An open-cockpit aircraft needs the outer skin of its backrest cushion, ten a year. It goes over a foam pad of 342 x 196 x 25 mm with 26 mm corners, bonded to a flat area of the seat's metal back that is 410 mm high and 234 mm wide, with sides that turn forward beyond it. The pilot's back and two harness straps rub on it, it gets damp, and no hard edge may be felt through a jacket.

Leather resists the rubbing of straps and can be stretched damp over a last, so a curved shell needs no mould and no sewn corners. At 1.2 mm it still follows a 14 mm edge.

The cover is 370 x 224 mm outside, with 40 mm corners. That leaves 5 mm to each turned side of the seat. It stands 26.2 mm high: the pad's 25 mm plus the leather. The front edge is rounded at 14 mm all round, and the rounding starts where the foam's flat face ends. The cover is 367.6 x 221.6 mm inside, so the pad alone would leave 12.8 mm of air all round, and the leather there would fold in under a back or a strap. The pad's designer is therefore asked to bond a strip of the same foam round the pad, 12.8 mm wide and 25 mm high, its outer front edge rounded at 12.8 mm. With it the rounding is filled, and the pilot feels no corner. The pad does not have this strip yet, and without it the rim stays hollow, so the cover is not to be fitted before the strip is on.

Three grooves, 3 mm deep and about 10 mm wide, meet 15 mm below the middle. Two run up and outward at 58 degrees and one runs straight down, which draws a Y on the face. Stretched leather would bridge them, so a 12 mm rod is pressed into each while the leather dries on the last. They press the foam in slightly. The back is open, so the cover slips over the pad and its strip and is bonded to both.

CAD program (FreeCAD, mm):

```python
"""Back cover: x runs up the seat's back and z forward from it; the origin is the middle of the cover's open side."""

import FreeCAD as App
import Part
from FreeCAD import Vector
from math import cos, radians, sin

PAD_T, COVER_T, COVER_R = 25, 1.2, 14
BACK_PAD = (370, 224, 40)
SEAM_R, SEAM_DEPTH, SEAM_FORK, BACK_SEAMS = 6, 3, -15, (-58, 58, 180)


def polar(r, angle):
    return r * cos(radians(angle)), r * sin(radians(angle))


def bores(holes):
    """Cutters for a list of (mouth, way in, diameter, depth)."""
    return [Part.makeCylinder(d / 2, depth, mouth, way) for mouth, way, d, depth in holes]


def cushion(size, height, inset=0, seams=()):
    """The cover's outside or, inset by the leather's thickness, the last over which it is stretched; its grooves run out from one fork, at these angles from x."""
    fork = Vector(SEAM_FORK, 0, height + COVER_T + SEAM_R - SEAM_DEPTH)
    length, width = size[0] - 2 * inset, size[1] - 2 * inset
    top = height + COVER_T - inset
    piece = Part.makeBox(length, width, top, Vector(-length / 2, -width / 2, 0))
    corners = [e for e in piece.Edges if abs(e.CenterOfMass.z - top / 2) < 0.01]
    piece = piece.makeFillet(size[2] - inset, corners)
    rim = [e for e in piece.Edges if abs(e.CenterOfMass.z - top) < 0.01]
    piece = piece.makeFillet(COVER_R - inset, rim)
    for angle in seams:
        for groove in bores([(fork, Vector(*polar(1, angle), 0), 2 * (SEAM_R + inset), size[0])]):
            piece = piece.cut(groove)
    return piece.removeSplitter()


size = BACK_PAD
height = PAD_T
seams = BACK_SEAMS

piece = cushion(size, height, 0, seams)
piece = piece.cut(cushion(size, height, COVER_T, seams))

result = piece.removeSplitter()
Part.show(result)
```
